This is the frame of a small carabiner that hangs a pocket mirror from a strap loop of 2 mm webbing. Its datum is the gate's pivot, a 1.5 mm rivet, with the shut gate along x and the inside at negative y. The gate is a 5 mm round bar, 28 mm long from pivot to tip. Both its ends have 2.35 mm slots that straddle the frame. At the tip, the slot's root is the shut stop: it crosses the axis at x = 24.7 mm and slants 35 degrees, the inner side lying further out. The gate must open at least 12 mm inward. A sprung steel strip, 0.6 × 2 mm, rocks on the frame at x = −0.4, y = −3.0 mm and presses with up to 44 N. A split ring of 19 mm inside diameter hangs at the pivot end. Between ring and strap the frame bears 50 N. Length is limited to 70 mm; it meets sweat and rain, and 50,000 are made yearly.

Bent rod needs little cutting and is smooth against clothing. I use 5.5 mm rod in 6063 aluminium: bent soft, pressed flat at both ends, solution-treated and quenched, aged to T6, trimmed, tumbled and anodised black. The frame is about 60 mm long.

With the load right beside the gate, 23 mm from the spine, bending gives 50 × 23/16.3 = 70 MPa, against a yield of about 170 MPa. The gate needn't help. The pivot end is the narrow one, bent to 8 mm radius, so the ring settles there. The spine lies low enough for the gate to swing about 47 degrees and clear 15 mm.

Both flats are 2.2 mm thick, to enter the gate's slots. The hinge end is a round tongue of 2.4 mm radius, within the gate's outline, with a 0.6 mm radius notch where the strip rocks. The nose carries the slanted seat. 45 degree lead-ins on both its faces catch a gate that strays sideways.

The part in CadQuery (millimetres):

```python
"""Carabiner body. Bent rod. Each end spreads as it is pressed flat, and is then trimmed to its outline; the nose has a lead-in on both faces."""

import cadquery as cq
from math import cos, radians, sin, tan

ROD_D = 5.5
FLAT_T, FLAT_W = 0.4 * ROD_D, 1.96 * ROD_D
RUN_OUT = 1.2 * ROD_D  # from flat to round
ROD_HEADING, TONGUE_STOCK, HINGE_FLAT, NOSE_FLAT = 195, 3, 7, 8
NARROW_END = (8, 149)  # radius and angle; the rod bears no tighter bend
ROD_BENDS = [0.9, NARROW_END, (45, 5), 31, (12, 81), (20, 24), (8, 39)]  # straights and bends from hinge to nose
TONGUE_R, INNER_EDGE, HINGE_KNEE_IN, HINGE_KNEE_OUT = 2.4, -3.7, -6.5, -3.7
NOSE_IN, NOSE_OUT, NOSE_KNEE_IN, NOSE_KNEE_OUT = -3, 2.2, (31.6, -3.6), 31.7
NOSE_LAND, NOSE_LEAD_L, NOSE_LEAD_R = 0.2, 1.2, 2  # 45 degree lead-ins catch the gate's tip 1.1 to either side; it has 0.7 of play
NOTCH_X, NOTCH_R, NOTCH_ANGLE = -0.4, 0.6, 55  # the pusher's seat in the ledge
SLOT_SLANT = 35
NOSE_ROOT = 24.7
RIVET_HOLE = 1.55
HEEL = cq.Vector(NOTCH_X, -TONGUE_R - NOTCH_R)


def way(angle):
    return cq.Vector(cos(radians(angle)), sin(radians(angle)))


def bent(start, heading, steps):
    """Centre line of bent stock, with its end point and final heading. A step is a straight's length, or (radius, angle), positive to the left."""
    at = start
    line = cq.Workplane("XY").moveTo(at.x, at.y)
    for step in steps:
        if isinstance(step, tuple):
            radius, angle = step
            centre = at + way(heading + 90) * radius
            middle = centre - way(heading + 90 + angle / 2) * radius
            heading += angle
            at = centre - way(heading + 90) * radius
            line = line.threePointArc(middle, at)
        else:
            at = at + way(heading) * step
            line = line.lineTo(at.x, at.y)
    return line.wire().val(), at, heading


ROD_START = way(ROD_HEADING) * -TONGUE_STOCK
BENDS_START = ROD_START + way(ROD_HEADING) * (HINGE_FLAT + RUN_OUT)


def rod_ends():
    """The round rod's centre line, and a plane at each end of it, with x outward."""
    path, end, heading = bent(BENDS_START, ROD_HEADING, ROD_BENDS)
    hinge = cq.Plane(BENDS_START, xDir=way(ROD_HEADING) * -1, normal=(0, 0, 1))
    nose = cq.Plane(end, xDir=way(heading), normal=(0, 0, 1))
    return path, hinge, nose


def beside(plane, side):
    return plane.origin + plane.yDir * (side * (ROD_D / 2 + 0.05))


def rounded(line, points, radii):
    """Continue a line from the first point to the last, with a radius at each corner between."""
    points = [cq.Vector(p) for p in points]
    for before, corner, after, radius in zip(points, points[1:], points[2:], radii):
        back, ahead = (before - corner).normalized(), (after - corner).normalized()
        half = back.getAngle(ahead) / 2
        start = corner + back * (radius / tan(half))
        middle = corner + (back + ahead).normalized() * (radius / sin(half) - radius)
        end = corner + ahead * (radius / tan(half))
        line = line.lineTo(start.x, start.y).threePointArc(middle, end)
    return line.lineTo(points[-1].x, points[-1].y)


def hinge_trim(end):
    """Outline of the hinge flat, clockwise: outer edge, tongue, notch for the pusher, inner edge."""
    apex = HEEL + way(180 - NOTCH_ANGLE / 2) * (NOTCH_R / sin(radians(NOTCH_ANGLE / 2)))
    lip = apex + way(-NOTCH_ANGLE) * ((apex.y - INNER_EDGE) / sin(radians(NOTCH_ANGLE)))
    start = beside(end, 1)
    trim = cq.Workplane("XY").moveTo(start.x, start.y)
    trim = rounded(trim, [start, (HINGE_KNEE_OUT, TONGUE_R), (0, TONGUE_R)], [3])
    trim = trim.threePointArc((TONGUE_R, 0), (0, -TONGUE_R))
    trim = rounded(trim, [(0, -TONGUE_R), apex, lip], [NOTCH_R])
    trim = rounded(trim, [lip, (HINGE_KNEE_IN, INNER_EDGE), beside(end, -1)], [8])
    return trim.close()


def nose_trim(end):
    """Outline of the nose, clockwise: inner edge, slanted seat for the gate, outer edge."""
    seat = [(NOSE_ROOT - y * tan(radians(SLOT_SLANT)), y) for y in (NOSE_IN, NOSE_OUT)]
    start = beside(end, 1)
    trim = cq.Workplane("XY").moveTo(start.x, start.y)
    points = [start, NOSE_KNEE_IN, *seat, (NOSE_KNEE_OUT, NOSE_OUT), beside(end, -1)]
    return rounded(trim, points, [5, 0.5, 0.5, 3]).close()


def nose_edge():
    """A plane on the nose's inner edge, with x along the edge toward the rod."""
    corner = cq.Vector(NOSE_ROOT - NOSE_IN * tan(radians(SLOT_SLANT)), NOSE_IN)
    return cq.Plane(corner, xDir=cq.Vector(NOSE_KNEE_IN) - corner, normal=(0, 0, 1))


def pressed_end(end, flat, trim):
    """A rod end, spread and pressed flat, then trimmed to its outline."""
    length = RUN_OUT + flat
    spread = (
        cq.Workplane(end)
        .polyline([(0, 0), (length, 0), (length, FLAT_W), (RUN_OUT + 0.1, FLAT_W), (RUN_OUT, FLAT_W / 2), (0, ROD_D / 2)])
        .close()
        .revolve(360, (0, 0), (1, 0))
    )
    upper = [(0, ROD_D / 2 + 0.05), (RUN_OUT, FLAT_T / 2), (length, FLAT_T / 2)]
    lower = [(x, -y) for x, y in reversed(upper)]
    press = (
        cq.Workplane(cq.Plane(end.origin, xDir=end.xDir, normal=end.yDir))
        .polyline(upper + lower)
        .close()
        .extrude(FLAT_W, both=True)
    )
    return spread.intersect(press).intersect(trim.extrude(ROD_D, both=True))


path, hinge, nose = rod_ends()
body = (
    cq.Workplane(cq.Plane(hinge.origin, xDir=(0, 0, 1), normal=hinge.xDir * -1))
    .circle(ROD_D / 2)
    .sweep(path)
    .union(pressed_end(hinge, HINGE_FLAT, hinge_trim(hinge)))
    .union(pressed_end(nose, NOSE_FLAT, nose_trim(nose)))
)

lead_in = (
    cq.Workplane(nose_edge())
    .workplane(offset=NOSE_LAND / 2)
    .center(0, -NOSE_LEAD_R)
    .slot2D(2 * NOSE_LEAD_L + 2 * NOSE_LEAD_R, 2 * NOSE_LEAD_R)
    .extrude(ROD_D / 2, taper=-45)
)
rivet_hole = cq.Workplane("XY").circle(RIVET_HOLE / 2).extrude(ROD_D, both=True)

result = body.cut(lead_in).cut(lead_in.mirror("XY", (0, 0, 0))).cut(rivet_hole)
```
